- Ten of these sit round a wheel that lifts slurry from a barn floor and pours it into a hopper inside the wheel.
- Datum: the wheel's axis, level, 324 mm above the floor.
- Two flat end plates, 130 mm apart, close the sides. They can be cut to any outline up to a radius of 304 mm.
- The fixed hopper reaches out to a radius of 207 mm, near the top.
- The wheel turns at 16.7 rpm and must bring 40 litres a minute, so 0.24 litre from each.
- It must let go of its load before it has passed the top, or slurry falls back.
- Contents: manure with straw and sand. Stones turn up.
- 500 a year, from a shop with a laser and a press brake.

Pouring inward decides the section. It is a V: a flat inner wall runs from the pouring edge at a radius of about 214 mm out to a heel at 303 mm, which trails by 20°. From the heel an outer wall follows the rim to the lip, 10° ahead of the pouring edge.

On the way up the inner wall becomes the floor. It lies level 34° before the top and falls 34° toward the hopper at the top, so the bucket starts to empty early. The pouring edge passes 7 mm outside the hopper.

The outer wall is creased once to follow the rim, which gains volume. With the heel that makes two folds, at an inside radius of 6 mm that wet straw doesn't pack into. The V encloses 0.8 litre, but some runs back; 0.24 is to be tested.

Stainless 304, 3 mm thick, resists slurry and needs no coating after it is welded between the plates. With the heel's corner rounded by its bend, ten buckets leave about 7.5° between a lip and the next heel, where slurry enters.

CAD program (CadQuery, mm):

```python
"""Bucket. A V: the sloping inner wall, and the creased outer wall that ends in the lip.

Drawn at the bottom of the wheel, whose level axis is the program's Z; y points up.
"""

import math
import cadquery as cq

BUCKET_W = 130
BUCKET_T = 3
BUCKET_R = 6
WHEEL_R, POUR_R, HEEL_ANGLE, LIP_ANGLE = 302, 215, 20, 10  # the heel trails the pouring edge and the lip leads it: a bucket empties before the top
Z = cq.Vector(0, 0, 1)


def polar(r, degrees):
    return r * math.cos(math.radians(degrees)), r * math.sin(math.radians(degrees))


def on_wheel(r, lead):
    """A point of the lowest bucket, so many degrees ahead of its pouring edge."""
    return polar(r, -90 - lead)


section = [on_wheel(POUR_R - 1, -0.5), on_wheel(WHEEL_R + 1, -HEEL_ANGLE - 0.5), on_wheel(WHEEL_R, (LIP_ANGLE - HEEL_ANGLE) / 2), on_wheel(WHEEL_R, LIP_ANGLE)]

# The flats between the bends, on the outer and inner faces of the sheet
corners = [cq.Vector(*p) for p in section]
ways = [(b - a).normalized() for a, b in zip(corners, corners[1:])]
bends = [(BUCKET_R + BUCKET_T) * math.tan(v.getAngle(w) / 2) for v, w in zip(ways, ways[1:])]
backs = [0, *bends, 0]
outer, inner = [], []
for i, way in enumerate(ways):
    inward = way.cross(Z) * BUCKET_T
    for p in (corners[i] + way * backs[i], corners[i + 1] - way * backs[i + 1]):
        outer.append((p.x, p.y))
        inner.append((p.x + inward.x, p.y + inward.y))

result = (
    cq.Workplane("XY")
    .moveTo(*outer[0])
    .lineTo(*outer[1])
    .tangentArcPoint(outer[2], relative=False)
    .lineTo(*outer[3])
    .tangentArcPoint(outer[4], relative=False)
    .lineTo(*outer[5])
    .lineTo(*inner[5])
    .lineTo(*inner[4])
    .tangentArcPoint(inner[3], relative=False)
    .lineTo(*inner[2])
    .tangentArcPoint(inner[1], relative=False)
    .lineTo(*inner[0])
    .close()
    .extrude(BUCKET_W)
)
```
